Close the open end of a shock absorber's steel body tube, and give the bump stop something to land on.

Datum is the tube's end face, with depths inward. The tube is 50 mm outside, 49 at the very end, and 44 mm inside, opened to 45.5 mm at the mouth over the first 2 mm. A 16 mm rod slides through the middle. The seal carrier begins at 7 mm depth; it is held by its own ring and does not push on your part. Its wiper lip, 20 mm across, stands out to 6 mm depth.

The foam stop presses on your outer face with up to 6.5 kN. The part may stand up to 4 mm proud of the tube and should not widen it. It must hold from -20 °C to 100 °C, yet a mechanic must be able to lever it off without harming the tube. Annual need: 20,000.

The bump load goes straight into the tube's end through a flange 50 mm across and 3 mm thick. Even with the lever notches taken off, the contact stress stays under 30 MPa, so turned 6061-T6 aluminium, anodised, is enough.

A spigot reaches 6 mm into the tube and stops 1 mm short of the seal carrier. It is 0.08 mm oversize in the 44 mm bore. Aluminium shrinks more than steel: from 20 to -20 °C the fit loses 44 x 40 x 11e-6 = 0.02 mm, so 0.06 mm is left in the cold. The fit is masked from the anodising to keep its size.

The 18 mm hole clears the rod by 1 mm a side. Behind it the inside opens to 30 mm, which leaves the wiper lip free. For removal, two notches 1.5 mm high are milled into the back of the flange, so a blade lifts the cap and not the tube's edge.

CAD program (CadQuery, mm):

```python
"""End cap. A blade in two notches under its flange pries it off the tube.

z runs inward from the flange's outer face; the tube's end face lies at z = 3.
"""

import cadquery as cq

TUBE_D = 50
BORE = 44
TIGHT = 0.08
END_CAP_T, END_CAP_L, END_CAP_HOLE, END_CAP_ROOM, PRY_D, PRY_AT, PRY_DEEP = 3, 9, 18, 30, 16, 30.5, 1.5

cap = (
    cq.Workplane("XY")
    .circle(TUBE_D / 2)
    .extrude(END_CAP_T)
    .faces("<Z").edges().chamfer(0.8)
    .faces(">Z").workplane()
    .circle((BORE + TIGHT) / 2)
    .extrude(END_CAP_L - END_CAP_T)
    .faces(">Z").edges().chamfer(0.5)
    .faces(">Z").workplane()
    .cboreHole(END_CAP_HOLE, END_CAP_ROOM, END_CAP_L - END_CAP_T - 1)
    .faces("<Z").edges(cq.selectors.RadiusNthSelector(0)).chamfer(0.5)
    .faces(">Z").edges(cq.selectors.RadiusNthSelector(0)).chamfer(0.3)
)

notches = (
    cq.Workplane("XY", origin=(0, 0, END_CAP_T - PRY_DEEP))
    .pushPoints([(PRY_AT, 0), (-PRY_AT, 0)])
    .circle(PRY_D / 2)
    .extrude(END_CAP_L)
)

result = cap.cut(notches)
```
